Please design the lower side member of a welded cabinet frame, one for each side, 400 a year. Measure from the middle of its length, its bottom edge and its outer face.

It joins two corner posts, 40 mm wide, whose facing sides are 1,173 mm apart. Three cross bearers, 80 mm wide and 50 mm deep, are welded to its inner face with their tops 100 mm up, at -240, +320 and +490 mm along the cabinet on both sides. Allow 1.5 kN down on each bearer end, which covers a pump set being slid out.

A flat side panel lies against the outer face. Its M5 screws come at -428, 0 and +428 mm, 18 mm up, and nobody can reach behind them with a nut. Indoors, with occasional coolant drips.

The rail is a beam between posts that must also take screws from one side only. I use S235 box section, 100 × 40 mm with 5 mm walls, sawn square to 1,173 mm.

Its top is level with the bearers, whose ends meet the upper half of the inner face. With 1.5 kN at each bearer the largest moment is about 540 N·m, which gives roughly 19 MPa, so strength does not set the wall. The thread does: 5 mm holds six turns of M5, and the hollow behind takes the rest of the screw.

The three tapped holes go through the outer wall only. They are symmetrical about the middle, so the same rail serves either side, turned end for end. They are drilled and tapped in a jig before welding, and their threads are masked when the frame is powder-coated.

The model, in CadQuery:

```python
"""Low rail, centred on the origin: its length lies along y, its bottom edge at z = -50 and its outer face at x = 20.

BOTTOM and LOW_SCREW_Z are heights above the floor.
"""

import cadquery as cq

BOTTOM = 140
SHEET = 1.5
FACE_Y = 728
RAIL_SCREW_Y = (-428, 0, 428)
LOW_SCREW_Z = 158
TUBE_W, TUBE_WALL, TUBE_R, UPRIGHT_D, RAIL_H = 40, 5, 7.5, 140, 100
UPRIGHT_Y = FACE_Y - SHEET - UPRIGHT_D / 2
RAIL_L = 2 * UPRIGHT_Y - UPRIGHT_D


def box_tube(w, h, length, wall=TUBE_WALL, r=TUBE_R):
    outer = cq.Workplane("XY").box(w, length, h).edges("|Y").fillet(r)
    inner = cq.Workplane("XY").box(w - 2 * wall, length, h - 2 * wall).edges("|Y").fillet(r - wall)
    return outer.cut(inner)


LOW_RAIL_HOLES = [(y, LOW_SCREW_Z - BOTTOM - RAIL_H / 2) for y in RAIL_SCREW_Y]
stock = box_tube(TUBE_W, RAIL_H, RAIL_L)
d = 5

holes = (
    cq.Workplane("YZ", origin=(TUBE_W / 2, 0, 0))
    .pushPoints(LOW_RAIL_HOLES)
    .circle(d / 2)
    .extrude(-TUBE_WALL)
)

result = stock.cut(holes)
```
